- Spacer between a brushless motor and the propeller above it; also shelters the motor.
- Need: 600 a year, four per aircraft.
- Datum: the motor's top face, on its axis.
- Motor: a pilot 7.96 mm in diameter, 1.5 high; four M3 threads on a 16 mm circle; a land 22 mm across; open cooling vents around that, which must breathe.
- The motor stands in a housing 84 mm across whose rim is level with the datum.
- Propeller: 10 mm bore, four 3.2 mm holes on the same circle, hub 36 mm across. Its trailing edges hang 14 mm below the hub's seat at radius 97.
- The arm's top, at that radius, is level with the datum. The blades must pass over it.
- Turns at up to 3,600 rpm with 1.5 N m and up to 42 N of lift. Rain falls on it.

The blades set the height. They hang 14 mm below their seat, so a seat 17 mm above the motor lets them pass the arm with about 3 mm. Less than 14 mm would strike it.

It spins, so it must run true: I turn it from 6061-T6 and mill the dish and holes. An 8 mm recess below fits the motor's pilot, and a 9.95 mm spigot above centres the propeller.

A neck 22 mm in diameter and 7 mm high stands on the motor's land. Above it the disc spreads to 84 mm, as wide as the housing. Rain is kept off the vents, and the 7 mm gap lets air out.

The top is dished to a 1.5 mm floor and rim to save mass. Six 3.2 mm drains near the rim empty it.

Four through holes pass the propeller's screws. Peak torque puts 1.5 / (4 x 0.008) = 47 N on each.

CAD program (build123d, mm):

```python
"""Upper disc."""

import math
from build123d import *

LEAD_IN = 0.5
POD_D = 84
MOTOR_PILOT = 8
DISC_NECK_D, DISC_NECK, DISC_HEIGHT, DISC_WALL, DISC_BOSS_D, DISC_SEAT = 22, 7, 9, 1.5, 34, 17
DISC_PILOT, DISC_DRAINS, DISC_DRAIN_RADIUS = 2, 6, 37
PROP_BORE = 10
PROP_CIRCLE = 16
PROP_HOLE = 3.2
PROP_PILOT = 3


def half_section(*corners):
    """Half section of a round piece from (diameter, z) corners; a third value chamfers that corner."""
    points, outline = [Vector(c[0] / 2, c[1]) for c in corners], []
    for k, corner in enumerate(corners):
        beside = (points[k - 1], points[(k + 1) % len(points)])
        outline += [points[k] + (p - points[k]).normalized() * corner[2] for p in beside] if len(corner) == 3 else [points[k]]
    with BuildSketch(Plane.XZ) as sketch:
        Polygon(*outline, align=None)
    return sketch.sketch


def polar(radius, angle, z=0):
    return Vector(radius * math.cos(math.radians(angle)), radius * math.sin(math.radians(angle)), z)


def drill(*corners):
    """Cuts a hole with these (diameter, z) corners at the current places."""
    outline = [(0, 0, corners[0][1]), *((d / 2, 0, z) for d, z in corners), (0, 0, corners[-1][1])]
    add(Solid.revolve(Face(Wire.make_polygon(outline)), 360, Axis.Z), mode=Mode.SUBTRACT)


def plain_hole(d, depth):
    drill((d, 0), (d, -depth))


PROP_SPOTS = [tuple(polar(PROP_CIRCLE / 2, 45 + 90 * k))[:2] for k in range(4)]

top = DISC_NECK + DISC_HEIGHT
with BuildPart() as disc:
    revolve(half_section((0, DISC_PILOT), (MOTOR_PILOT, DISC_PILOT), (MOTOR_PILOT, 0), (DISC_NECK_D, 0, LEAD_IN), (DISC_NECK_D, DISC_NECK), (POD_D, DISC_NECK, LEAD_IN), (POD_D, top, LEAD_IN), (DISC_BOSS_D, top),
                         (DISC_BOSS_D, DISC_SEAT), (PROP_BORE - 0.05, DISC_SEAT), (PROP_BORE - 0.05, DISC_SEAT + PROP_PILOT, LEAD_IN), (0, DISC_SEAT + PROP_PILOT)), Axis.Z)
    with BuildSketch(Plane.XY.offset(DISC_NECK + DISC_WALL)):
        Circle(POD_D / 2 - DISC_WALL)
        Circle(DISC_BOSS_D / 2, mode=Mode.SUBTRACT)
    extrude(amount=DISC_HEIGHT, mode=Mode.SUBTRACT)
    with Locations(*[(x, y, DISC_SEAT) for x, y in PROP_SPOTS]):
        plain_hole(PROP_HOLE, DISC_SEAT)
    with Locations((0, 0, top)):  # drains
        with PolarLocations(DISC_DRAIN_RADIUS, DISC_DRAINS):
            plain_hole(PROP_HOLE, DISC_HEIGHT)

result = disc.part
```
